- Supports the free end of a ball screw radially. The screw weighs 0.16 kg, and its thrust is taken at the other end.
- Datum: housing face towards the guide rail (x 0), screw axis (y, z).
- Ball bearing 6 × 15 × 5, fixed on the screw from x 1 to 6, with a 9 mm clip behind it; the journal ends at x 9. The bearing must be free to move 1 mm outward, for the screw's length tolerance and its growth when warm.
- Foot: on a shim at z −22.5, in a seat 72.1 wide. The shim is picked in steps of 0.01 mm to bring the bore to the measured height of the ball nut. M5 screws from below at x 5.5, y ±29, reaching 10.5 mm in.
- Room: the rail ends at x −1 and a flange stands at x 12. A moving shaft's collar passes overhead, down to z 14.
- Clean-room air; 200 needed yearly.

With hardly any load, the space decides the shape. The housing is 11 mm thick, leaving 1 mm to the rail and 1 to the flange. Its crown stops at z 11, 3 mm under the collar, which still leaves 3.5 mm of metal over the bearing.

The 15 mm seat is 7 mm deep, so the bearing has its 1 mm to float. Behind it a 13 mm bore leaves a ledge for the outer ring and room for the clip.

It is milled from 6061-T6 and anodised. Foot and bearing seat are cut in one holding, which keeps them parallel. The shim then brings the screw to its height, and takes up any error in the height between the two. Away from the bearing the top drops to z 4, with 8 mm radii at the step. The M5 threads are 13 mm deep, with 3 mm of wall on each side.

The model, in build123d:

```python
"""End housing. Origin: the face toward the rail. The tail bearing floats in its bore."""

import math
from build123d import *

EDGE = 0.5  # chamfer on outlines and lead-ins
DRILL_POINT = 118
PITCH = {3: 0.5, 4: 0.7, 5: 0.8, 6: 1, 8: 1.25, 10: 1, 16: 1.5}  # M10 and M16 are fine threads
SEAT_Z = -23
SUPPORT_X, RAIL_GAP = 64, 1  # end of the housing at the screw's other end, counted from the outer face of the plate at the machine's motor end; play at each end of the rail
RAIL_X = SUPPORT_X + RAIL_GAP
RAIL_L = 180
RAIL_W = 72
RAIL_TOP = 4
TAIL_BEARING = (6, 15, 5)
HOUSING_SCREW_Y = (-29, 29)
HOUSING_THREAD = 13
SHIM_T = 0.5
FOOT_Z = SEAT_Z + SHIM_T
END_X, END_T, END_TOP, END_CROWN_W, END_FOOT_W = RAIL_X + RAIL_L + RAIL_GAP, 11, 11, 16, 34
END_SCREWS = [(END_X + END_T / 2, y) for y in HOUSING_SCREW_Y]
TAIL_X = END_X + 1
TAIL_FLOAT, TAIL_ABUTMENT_D = 1, 13  # room for the screw's length tolerance and for growth when warm
TAIL_SEAT_L = TAIL_X - END_X + TAIL_BEARING[2] + TAIL_FLOAT
X, Y, Z = Vector(1, 0, 0), Vector(0, 1, 0), Vector(0, 0, 1)


def facing(normal, level, points):
    """Places on a face that looks along normal, at that coordinate; points give the other two, in x, y, z order."""
    k = [abs(v) for v in normal].index(1)
    return [Plane((*p[:k], level, *p[k:]), x_dir=Y if k == 0 else X, z_dir=normal).location for p in points]


def sink(*steps):
    """Cuts a round hole of (radius, depth) steps at each current location."""
    section = Face(Wire.make_polygon([(0, 0, 0), *((r, 0, -depth) for r, depth in steps), *([(0, 0, -steps[-1][1])] if steps[-1][0] else [])]))
    add(Solid.revolve(section, 360, Axis.Z), mode=Mode.SUBTRACT)


def point_length(d):
    return d / 2 / math.tan(math.radians(DRILL_POINT / 2))


def core_hole(m, thread):
    """Tap drill, and its depth at full diameter."""
    return round(m - PITCH[m], 1), thread + 2 * PITCH[m]


def tapped(m, thread):
    d, depth = core_hole(m, thread)
    sink((m / 2, 0), (m / 2, thread), (d / 2, thread), (d / 2, depth), (0, depth + point_length(d)))


def drilled(d, depth):
    sink((d / 2, 0), (d / 2, depth))


def seat(d, depth):
    """A bore with a lead-in."""
    sink((d / 2 + EDGE, 0), (d / 2, EDGE), (d / 2, depth))


def outline(corners):
    """A face from (u, v) or (u, v, radius) corners."""
    with BuildSketch() as sketch:
        with BuildLine():
            Polyline(*(c[:2] for c in corners), close=True)
        make_face()
        for u, v, radius in (c for c in corners if len(c) > 2):
            fillet(sketch.vertices().sort_by_distance((u, v, 0))[0], radius)
    face = sketch.sketch.face()
    return face if face.normal_at().Z > 0 else -face


def along_x(corners, x0, x1, mode=Mode.ADD):
    """Extrudes a (y, z) outline from x0 to x1."""
    extrude(Plane.YZ.offset(x0) * outline(corners), x1 - x0, dir=X, mode=mode)


def break_rims(part, axis):
    """Chamfers the outlines of the two end faces along an axis."""
    ends = part.faces().sort_by(axis)
    chamfer([edge for face in (ends[0], ends[-1]) for edge in face.outer_wire().edges()], EDGE)


def shifted(points, du):
    return [(u - du, *rest) for u, *rest in points]


END_OUTLINE = [(-RAIL_W / 2, FOOT_Z), (RAIL_W / 2, FOOT_Z), (RAIL_W / 2, RAIL_TOP, 1), (END_FOOT_W / 2, RAIL_TOP, 8), (END_CROWN_W / 2, END_TOP, 8),
               (-END_CROWN_W / 2, END_TOP, 8), (-END_FOOT_W / 2, RAIL_TOP, 8), (-RAIL_W / 2, RAIL_TOP, 1)]

with BuildPart() as housing:
    along_x(END_OUTLINE, 0, END_T)
    break_rims(housing, Axis.X)
    with Locations(facing(-X, 0, [(0, 0)])):
        seat(TAIL_BEARING[1], TAIL_SEAT_L)
        drilled(TAIL_ABUTMENT_D, END_T)
    with Locations(facing(-Z, FOOT_Z, shifted(END_SCREWS, END_X))):
        tapped(5, HOUSING_THREAD)

result = housing.part
```
